A barn robot's switchgear is wired on the bench and then bolted in as one unit, and this part carries it. Datum is the box's centre, x lengthwise. The box walls, 390 by 270 mm, are welded on top. Below is a shelf with M6 threads on a 450 by 240 rectangle. Batteries stand at y ±174 and a bulkhead at x -240. M4 screws, 8 long through 4 mm feet, hold these from above: relay at (-130, -78) and contactors at (10, -99), (10, -54) and (10, -9), each ±48 in x; fuse holder (-20, 95) and resistor (10, 55), each ±22; fuse block at (87, 45) and (153, -45). A circuit board stands on four clinched standoffs, 90 by 138 apart, about (-130, 28). The units weigh about 2 kg and shake with the robot. Sixty a year.

The plate lies flat on the shelf, so no nut or screw end may stand out below. The plate therefore has to hold threads itself. With 4.76 mm S235, an M4 by 8 screw through a 4 mm foot gets 4 mm of thread and needs no nut. The same thickness takes the wall welds without much distortion.

The plate is 470 by 282 mm with 8 mm corners. It stands 40 mm past the box at each end, which makes ears for the four 6.6 mm shelf holes, in reach of a key beside the closed box. It ends 5 mm short of the bulkhead and 33 mm short of the batteries.

Fourteen tapped M4 holes and four 4.2 mm standoff holes sit where the units need them. The threaded ones are drilled and tapped after the laser cut.

The model, in OpenSCAD:

```openscad
// Box base. Carries the switchgear, so that the box is wired and tested on the bench and then bolted in by its ears.
// The box's centre, the brief's datum, lies at x = 445 here; z runs up from the plate's underside.

$fn = 96;

PLATE_T = 4.76;
CLEAR_M6 = 6.6;  // ISO 273, medium
STANDOFF_HOLE = 4.2;
SIDES = [-1, 1];  // the two signs, for holes in pairs
BOX_FROM = 250;
BOX_TO = 640;
BOX_HALF = 135;
BOX_EAR = 30;
BOX_BOLT_Y = 120;
BOARD_AT = [315, 28];
BOARD_HOLES = [90, 138];
RELAY_AT = [315, -78];
CONTACTOR_X = 455;
BLOCK_X = 565;
HOLDER_AT = [425, 95];
RESISTOR_AT = [455, 55];
CONTACTOR_Y = [-99, -54, -9];

function corners(size, at = [0, 0]) =
    [for (i = SIDES, j = SIDES) at + [i * size.x / 2, j * size.y / 2]];

module holes(d, points) {
    for (p = points)
        translate(p) circle(d = d);
}

module rounded_rectangle(size, r) {
    offset(r = r)
        square([size.x - 2 * r, size.y - 2 * r], center = true);
}

UNIT_SCREWS = [
    for (at = [RELAY_AT, for (y = CONTACTOR_Y) [CONTACTOR_X, y]], side = SIDES) at + [side * 48, 0],
    for (at = [HOLDER_AT, RESISTOR_AT], side = SIDES) at + [side * 22, 0],
    for (side = SIDES) [BLOCK_X + side * 33, -side * 45]
];
BOX_X = (BOX_FROM + BOX_TO) / 2;
BOX_L = BOX_TO - BOX_FROM;
BOX_BOLTS = corners([BOX_L + 2 * BOX_EAR, 2 * BOX_BOLT_Y], at = [BOX_X, 0]);

linear_extrude(height = PLATE_T)
    difference() {
        translate([BOX_X, 0])
            rounded_rectangle([BOX_L + 2 * BOX_EAR + 20, 2 * BOX_HALF + 12], 8);
        holes(CLEAR_M6, BOX_BOLTS);
        holes(4, UNIT_SCREWS);
        holes(STANDOFF_HOLE, corners(BOARD_HOLES, at = BOARD_AT));
    }
```
